Please design the wet bay that holds a propulsion unit inside the leg of a rotomoulded HDPE buoy. Measure z along the leg's axis from the tail.

The unit is 108 mm across and slides in from the tail. It reaches z = 405, and its coiled leads need room to z = 450. At the tail the bay enters a welded HDPE ring with a socket 113.5 mm across, from z = 19 to 25. On both faces of the leg the hull has a window of 75 x 127 mm with 17 mm corners, centred at z = 208. The hull's inner skin there is flat and 57 mm from the axis. An M25 cable gland stands on the bay's front end, at z = 490.

Foam is poured round the bay while a mandrel inside holds it in shape, and sea water fills it in use, so no joint to the foam may leak. The hull leaves 65 mm of radius, more beside the windows, and nothing beyond those flats, which run from z = 82 to 330. The bay goes into the hull from the tail, through an opening 140.9 mm across, and the hull leaves that much on the diagonals all the way. We need 1,200 a year.

The bay must be one skin between sea and foam, joined to HDPE at three places. HDPE welds to the hull and the ring, so no gasket is needed there. The gland is a fourth joint and can't be welded. Its hole leaves 0.25 mm round the thread, so a rubber sealing ring must lie under the gland's flange before the bay goes into the hull, where it is out of reach. A long closed tube with a thin wall suits blow moulding.

The tube is 113.4 mm outside, which fits the ring's socket. A 1.8 mm wall leaves a bore of 109.8 mm, or 0.9 mm of room all round the unit. The front end is closed with a 12 mm radius and has a 25.5 mm hole for the gland.

At each window a raised saddle reaches the hull's flat skin at 57 mm. It stands 5.5 mm beyond the opening on every side. The outer 3.5 mm of that is rounded, which leaves a flat rim 2 mm wide against the hull for the weld. Across these rounded corners the two saddles measure 140.1 mm, so the bay passes the hull's tail with 0.4 mm to spare on each side. A saddle's sides have 1 degree of draft and its roots a 3 mm radius, so that the parison can stretch into them. The windows and the gland's hole are cut after moulding.

CAD program (FreeCAD, mm):

```python
"""Bay liner."""

import FreeCAD as App
import Part
from FreeCAD import Vector
import math

WALL = 3
POCKET_FLOOR = 60
PORT_Z = 208
WINDOW_W, WINDOW_L, WINDOW_CORNER = 75, 127, 17
BAY_D, BAY_WALL, BAY_Z0, BAY_TOP, BAY_END_R = 113.4, 1.8, 19, 490, 12
SADDLE_TOP, SADDLE_RIM, SADDLE_EDGE, SADDLE_ROOT = POCKET_FLOOR - WALL, 5.5, 3.5, 3  # the flats that meet the hull round its windows
GLAND_THREAD = 25


def slope(degrees):
    return math.tan(math.radians(degrees))


FACES = [0, 180]


def face_plane(height):
    """Parallel to the XZ plane, at this height from the axis toward -Y, where one of the leg's faces lies."""
    return App.Placement(Vector(0, -height, 0), App.Rotation(Vector(1, 0, 0), 90))


def window_outline(height, grow=0):
    u, v = WINDOW_W / 2 - WINDOW_CORNER, WINDOW_L / 2 - WINDOW_CORNER
    corners = [(u, v, 0), (-u, v, 90), (-u, -v, 180), (u, -v, 270)]
    arcs = [
        Part.makeCircle(WINDOW_CORNER + grow, Vector(x, PORT_Z + y, 0), Vector(0, 0, 1), a, a + 90)
        for x, y, a in corners
    ]
    edges = []
    for i, arc in enumerate(arcs):
        start = arcs[i - 1].valueAt(arcs[i - 1].LastParameter)
        end = arc.valueAt(arc.FirstParameter)
        edges += [Part.makeLine(start, end), arc]
    wire = Part.Wire(edges)
    wire.Placement = face_plane(height)
    return wire


def saddle(inset):
    rise = SADDLE_TOP - inset
    grow = SADDLE_RIM - inset + SADDLE_TOP * slope(1)
    block = Part.makeLoft([window_outline(0, grow), window_outline(rise, grow - rise * slope(1))], True, True)
    rim = [e for e in block.Edges if e.CenterOfMass.y < -rise + 0.001]
    return block.makeFillet(SADDLE_EDGE - inset, rim)


def bay_body(inset=0, z0=BAY_Z0):
    """The room in the liner's mould; with the wall as inset, the bay."""
    r, top = BAY_D / 2 - inset, BAY_TOP - inset
    body = Part.makeCylinder(r, top - z0, Vector(0, 0, z0))
    body = body.makeFillet(BAY_END_R - inset, [e for e in body.Edges if e.CenterOfMass.z > top - 0.001])
    flat = saddle(inset)
    body = body.multiFuse([flat.rotated(Vector(0, 0, 0), Vector(0, 0, 1), face) for face in FACES])
    # the curves where the saddles leave the cylinder
    roots = [
        e for e in body.Edges
        if abs(e.CenterOfMass.y) > 1
        and all(abs(math.hypot(p.x, p.y) - r) < 0.005 for p in e.discretize(5))
    ]
    return body.makeFillet(SADDLE_ROOT + inset, roots)


part = bay_body().cut(bay_body(BAY_WALL))
window = Part.Face(window_outline(-POCKET_FLOOR)).extrude(Vector(0, -2 * POCKET_FLOOR, 0))
part = part.cut(window)
part = part.cut(Part.makeCylinder(GLAND_THREAD / 2 + 0.25, BAY_WALL + 1, Vector(0, 0, BAY_TOP), Vector(0, 0, -1)))

result = part
Part.show(result)
```
